The roof of a 5-inch quadcopter frame, on which the battery lies. Origin at the frame's centre, x across, y towards the tail.

Eight 6 mm posts carry it, with M3 screws from above at (±15.5, -69.5), (±10, ±35.5) and (±10, 86.5). Nothing may stand up under the battery, which presses with 20 N between the middle posts. Cable ties hold an action camera (12 N) around y = -54.

Below, two upright plates 2.5 mm thick, at x = ±10.9, locate in it with tabs 3 mm long and 1.5 mm high at y = -65 and -42.5. Between them a 19 mm wide camera, pivoting at about y = -79, must tilt upwards. At y = 74.5 an SMA socket comes through: 6.35 mm barrel, two M2 flange screws 12.2 mm apart across the frame. It has to be light; 5,000 a year.

The battery spans 71 mm between posts. Its 20 N at mid-span makes 355 N mm, and 2.5 mm carbon-epoxy plate with 13 mm of net width sees about 26 MPa. That leaves room for a lattice of triangular windows.

The screws sit in 6.4 mm countersinks, so the top is flush. At the slim tail only 0.3 mm of the top face is left between each one and the chamfered edge, which makes it the weak spot when tightening.

The tabs get blind pockets 1.7 mm deep, with relieved corners and a wide 0.5 mm lead-in, because four tabs must be found at once. The nose is notched between two prongs to let the camera tilt.

Three 2 x 3.5 mm tie slots on each side take the action camera. The antenna hole is 6.5 mm, with a 2.1 mm wide slot on each side for the flange screws. The plate is routed, pockets first from underneath.

The model, in FreeCAD:

```python
"""Top plate."""

import math
import FreeCAD as App
import Part
from FreeCAD import Vector

PLATE_T = 2.5
PLATE_CHAMFER = 0.2
CORNER_R = 0.9  # least inside radius of the thin plates' windows
M3 = 3
M3_HOLE = 3.2
M2_HOLE = 2.1
FLAT_HEAD_H = 1.7
COUNTERSINK_D = M3 + 2 * FLAT_HEAD_H  # at 1 N m a head spreads the narrowest ear to 65 MPa, 200 at the bore
INNER_SCREW = (10, 35.5)
NOSE_SCREW = (15.5, -69.5)
TAIL_SCREW = (10, 86.5)
CAMERA_GAP = 19.3  # micro FPV camera, 19 mm body
CAMERA_PLATE_X = (CAMERA_GAP + PLATE_T) / 2
TAB_SIDE_PLAY, TAB_END_PLAY = 0.1, 0.05  # over the sheet's 0.08, and over the finish pass's 0.02 on tab and seat
RELIEF_R = 0.6
HEAD_TAB_Y = -65
RAIL_TAB_Y = -42.5
UPPER_TAB_L = 3
POCKET_DEPTH, POCKET_LEAD_IN = 1.7, 0.5
WAIST_SWELL = [(13.5, -6.5, 5), (14.2, -3.5, 5), (14.2, 3.5, 5), (13.5, 6.5, 5)]
TOP_OUTLINE = [(0, -68.5, 11), (8, -71, 8), (10, -78, 0.8), (17.5, -76.5, 7), (20.5, -66.5, 3), (15.5, -62.5, 3), (15.5, -41, 2),
               (16.5, -38.5, 2), (16, -31, 2), (13.5, -28.5, 2), *WAIST_SWELL, (13.5, 28.5, 2), (17, 32, 2), (17.5, 39, 2),
               (13.5, 44, 3), (11, 69.5, 4), (16, 76.5, 2), (13, 90.5, 2), (7, 93.5, 0.8), (6, 84, 1.5), (0, 81.5, 2)]
BROW_WINDOW = [(6.5, -69, CORNER_R), (8, -60, 1.2), (6, -56, CORNER_R), (1.5, -62, CORNER_R), (3, -66.5, 2)]
MOUNT_WINDOW = [(8, -44.5, CORNER_R), (7.5, -42, CORNER_R), (0, -40, 4)]
TIE_SLOT_W, TIE_SLOT_L = 2, 3.5
MOUNT_SLOT_X, MOUNT_SLOT_Y, MOUNT_SLOT_PITCH, MOUNT_SLOTS, MOUNT_SLOT_ANGLE = 11.5, -54, 6, 3, 25
LATTICE_END = [(1.5, 19, CORNER_R), (9.5, 28.5, CORNER_R), (1.5, 36, CORNER_R)]
LATTICE_SIDE = [(9.5, 6, CORNER_R), (9.5, 24, CORNER_R), (2.5, 15.5, CORNER_R)]
LATTICE_MIDDLE = [(1.5, 1.5, CORNER_R), (9.5, 1.5, CORNER_R), (1.5, 12, CORNER_R)]
LEAD_WINDOW = [(0, 39, 3), (6, 41.5, 1.5), (4, 65, 2), (0, 66.5, 3)]
ANTENNA_Y, ANTENNA_D = 74.5, 6.5  # SMA antenna socket, 1/4-36 barrel
SMA_FLANGE_PITCH = 12.2  # SMA two-hole flange: its M2 screws keep the socket from turning


def flip(corners, x=-1, y=1):
    """The corners mirrored across the frame (x) or along it (y), in reverse order."""
    return [(x * u, y * v, r) for u, v, r in reversed(corners)]


def whole(half):
    """A half outline closed with its mirror image across the frame."""
    return half + flip([corner for corner in half if corner[0]])


def both_sides(*places):
    return [(side * x, y) for x, y in places for side in (1, -1)]


def four_corners(x, y):
    return both_sides((x, -y), (x, y))


def joined(arcs):
    """The face inside a ring of arcs (start, crown, end) joined by straight lines."""
    edges = []
    for (start, crown, end), (following, _, _) in zip(arcs, arcs[1:] + arcs[:1]):
        edges.append(Part.Arc(start, crown, end).toShape())
        edges.append(Part.LineSegment(end, following).toShape())
    return Part.Face(Part.Wire(edges))


def profile(corners):
    """The face inside the corners, each rounded with its radius."""
    points = [Vector(x, y, 0) for x, y, _ in corners]
    arcs = []
    for k, (point, (_, _, radius)) in enumerate(zip(points, corners)):
        back, on = [(points[(k + step) % len(points)] - point).normalize() for step in (-1, 1)]
        half = back.getAngle(on) / 2
        reach = radius / math.tan(half)
        crown = point + (back + on).normalize() * (radius / math.sin(half) - radius)
        arcs.append((point + back * reach, crown, point + on * reach))
    return joined(arcs)


def slot(length, width, x, y, angle):
    """A round-ended slot, its length turned by the angle from the x axis."""
    r = width / 2
    s = length / 2 - r
    face = joined([(Vector(s, -r, 0), Vector(s + r, 0, 0), Vector(s, r, 0)),
                   (Vector(-s, r, 0), Vector(-s - r, 0, 0), Vector(-s, -r, 0))])
    return face.rotated(Vector(0, 0, 0), Vector(0, 0, 1), angle).translated(Vector(x, y, 0))


def pair(corners):
    """A window and its twin on the other side."""
    return [corners, flip(corners)]


def quartet(corners):
    return pair(corners) + pair(flip(corners, 1, -1))


def windows(*outlines):
    return [profile(corners) for corners in outlines]


END_SCREWS = both_sides(NOSE_SCREW, TAIL_SCREW)
TOP_SCREWS = END_SCREWS + four_corners(*INNER_SCREW)
SEATS = both_sides((CAMERA_PLATE_X, HEAD_TAB_Y), (CAMERA_PLATE_X, RAIL_TAB_Y))


def seat(tab_length):
    """Seat for a camera plate's square tab. The corners are relieved diagonally, which leaves all four walls to bear"""
    x, y = (PLATE_T + TAB_SIDE_PLAY) / 2, (tab_length + TAB_END_PLAY) / 2
    inset = RELIEF_R * math.sqrt(2)
    return joined([(Vector(x, y - inset, 0), Vector(x, y, 0), Vector(x - inset, y, 0)),
                   (Vector(-x + inset, y, 0), Vector(-x, y, 0), Vector(-x, y - inset, 0)),
                   (Vector(-x, -y + inset, 0), Vector(-x, -y, 0), Vector(-x + inset, -y, 0)),
                   (Vector(x - inset, -y, 0), Vector(x, -y, 0), Vector(x, -y + inset, 0))])


def top_plate_openings():
    openings = windows(*pair(BROW_WINDOW), whole(MOUNT_WINDOW), whole(LEAD_WINDOW))
    openings += windows(*quartet(LATTICE_END), *quartet(LATTICE_SIDE), *quartet(LATTICE_MIDDLE))
    # Tie slots for an action camera's mount
    for side in (1, -1):
        for k in range(MOUNT_SLOTS):
            y = MOUNT_SLOT_Y + (k - (MOUNT_SLOTS - 1) / 2) * MOUNT_SLOT_PITCH
            openings.append(slot(TIE_SLOT_L, TIE_SLOT_W, side * MOUNT_SLOT_X, y, -side * MOUNT_SLOT_ANGLE))
    # Antenna hole between the slots for its flange screws
    openings.append(Part.Face(Part.Wire(Part.makeCircle(ANTENNA_D / 2, Vector(0, ANTENNA_Y, 0)))))
    for x, y in both_sides((SMA_FLANGE_PITCH / 2, ANTENNA_Y)):
        openings.append(slot(TIE_SLOT_L, M2_HOLE, x, y, 90))
    return openings


up = Vector(0, 0, PLATE_T)
plate = profile(whole(TOP_OUTLINE)).extrude(up)
plate = plate.cut([face.extrude(up) for face in top_plate_openings()]).Solids[0]
# The edges of the outline and windows, on both faces
plate = plate.makeChamfer(PLATE_CHAMFER, [e for e in plate.Edges if e.BoundBox.ZLength < PLATE_T / 2])

# Blind seats underneath for the camera plates' upper tabs
pocket = seat(UPPER_TAB_L).extrude(Vector(0, 0, POCKET_DEPTH))
plate = plate.cut([pocket.translated(Vector(x, y, 0)) for x, y in SEATS]).Solids[0]
mouths = [e for e in plate.Edges
          if e.BoundBox.ZMax < 0.01
          and any(math.hypot(e.CenterOfMass.x - x, e.CenterOfMass.y - y) < 2 for x, y in SEATS)]
plate = plate.makeChamfer(POCKET_LEAD_IN, mouths)

sink = (COUNTERSINK_D - M3_HOLE) / 2  # 90 degree countersink
holes = []
for x, y in TOP_SCREWS:
    holes.append(Part.makeCylinder(M3_HOLE / 2, PLATE_T + 2, Vector(x, y, -1)))
    holes.append(Part.makeCone(M3_HOLE / 2, COUNTERSINK_D / 2, sink, Vector(x, y, PLATE_T - sink)))
plate = plate.cut(holes)

result = plate
Part.show(result)
```
